- The moving arm of a servo joint, 20,000 a year. It turns 90 degrees each way about the output axis, the datum.
- Two 30 mm discs, outer faces 61 mm apart. M2.5 threads on 24 mm circles, every 45 degrees. One disc has a 12.5 mm boss standing 1.5 mm proud; in the other, a 14.6 mm bearing flange must be kept in.
- The bracket slides on from the front, over both discs.
- Servo case between them: 30 mm thick, its end 13 mm ahead of the axis and its tail 52 mm behind. A lead comes out of that end and continues past the bracket; its plug is 7.9 × 2.6 mm.
- The next link bolts on in front with M2.5, four on a 24 mm circle or four at 21 × 40 mm.
- At stall a push on the middle of the bracket's front makes 9.2 N m, all held by the bossed disc. Room: 33 mm wide, 76 mm along the axis.

A U of 3 mm 5052-H32 sheet spans both discs in one piece; it is stamped, bent and clear anodised. Each arm ends in an open notch, so the bracket slides on from the front. At 13.5 mm the notch clears the boss by 0.5 mm a side, yet still overlaps the bearing's flange and shuts it in.

Five M2.5 × 6 screws hold each arm and reach 3 mm into its disc. Both discs share the push, but only one holds the torque, so half of it, 4.6 N m, twists the web. Beside the 12 mm hole in its middle 32 − 12 = 20 mm of its width is left: 4,600 / (20 × 3² / 3) = 77 MPa. That sum is for thin strips; two of 10 × 3 mm take about a fifth more, 94 MPa, still below the 111 MPa or so at which 5052-H32 yields in shear. By the same sum a 2 mm sheet, 29 mm wide, would reach 4,600 / (17 × 2² / 3) = 203 MPa, over four fifths above yield, and could stay twisted. A full stall is to be tested. The 32 mm width leaves 2.65 mm of metal outside the outermost holes, the thinnest spot; 29 mm would leave only 1.15 mm.

The web's outer face is 36.5 mm from the axis. That leaves 20.5 mm ahead of the case for the lead to bend, and the bracket meets the case only at 131 degrees. A 12 mm hole in the web lets the plug through. Each corner is two 45 degree bends with a 3 mm inside radius.

CAD program (build123d, mm):

```python
"""Swing bracket. The web's outer face lies on z = 0 and the arms rise along +Z; the output axis runs along Y at x = 0, z = 36.5."""

import math
from build123d import *

PATTERN = 24  # hole circle of the discs and the bracket
SHAFT_END_Z = 55
DISC_HOLES = 8
IDLER_FACE, DRIVE_FACE = -6, SHAFT_END_Z  # the discs' outer faces
SHEET = 3  # at 2 the web would yield in twist at a full stall
BEND_R = 3  # 5052 takes no tighter bend
BRACKET_HOLE, WEB_HOLE, WEB_CORNERS = 2.7, 12, (21, 40)
FORK_L, TIP_R, NOTCH_R = 4.5, 2.5, 1.5  # the arm runs FORK_L past the centre of its notch
SWING_W, SWING_REACH, SWING_NOTCH, SWING_CHAMFER = 32, 36.5, 13.5, 7
SWING_SPAN = DRIVE_FACE - IDLER_FACE
SWING_SCREWS = [k * 360 / DISC_HOLES for k in range(-2, 3)]
SWING_HOLES = [tuple(Vector(0, -PATTERN / 2).rotate(Axis.Z, a))[:2] for a in SWING_SCREWS]


def web_holes():
    with BuildSketch() as holes:
        Circle(WEB_HOLE / 2)
        with PolarLocations(PATTERN / 2, 4, start_angle=45):
            Circle(BRACKET_HOLE / 2)
        with GridLocations(*WEB_CORNERS, 2, 2):
            Circle(BRACKET_HOLE / 2)
    return holes.sketch


def arm_outline(width, reach, notch, holes):
    """A forked arm about the centre of its notch; the web lies toward -Y."""
    with BuildSketch() as arm:
        with Locations((0, FORK_L)):
            Rectangle(width, reach + FORK_L, align=(Align.CENTER, Align.MAX))
        fillet(arm.vertices().group_by(Axis.Y)[-1], TIP_R)
        with Locations((0, FORK_L)):
            SlotCenterToCenter(2 * FORK_L, notch, rotation=90, mode=Mode.SUBTRACT)
        fillet(arm.vertices().group_by(Axis.Y)[-1].filter_by(lambda v: abs(v.X) < notch / 2 + 0.1), NOTCH_R)
        with Locations(*holes):
            Circle(BRACKET_HOLE / 2, mode=Mode.SUBTRACT)
    return arm.sketch


span = SWING_SPAN
corner = SWING_CHAMFER
width = SWING_W
reach = SWING_REACH
notch = SWING_NOTCH
holes = SWING_HOLES

half, top = span / 2 + SHEET, reach + FORK_L
with BuildPart() as bracket:
    with BuildSketch(Plane.YZ) as section:
        for inset, mode in ((0, Mode.ADD), (SHEET, Mode.SUBTRACT)):
            with BuildSketch(mode=mode) as side:
                with Locations((0, inset)):
                    Rectangle(2 * (half - inset), top - inset, align=(Align.CENTER, Align.MIN))
                if corner:
                    chamfer(side.vertices().group_by(Axis.Y)[0], corner - inset * (2 - math.sqrt(2)))
                fillet(side.vertices().filter_by(lambda v: v.Y < top - 1), BEND_R + SHEET - inset)
    extrude(amount=width / 2, both=True)
    extrude(Plane.XZ * Pos(0, reach) * arm_outline(width, reach, notch, holes), half, both=True, mode=Mode.INTERSECT)
    extrude(web_holes(), SHEET, mode=Mode.SUBTRACT)

result = bracket.part
```
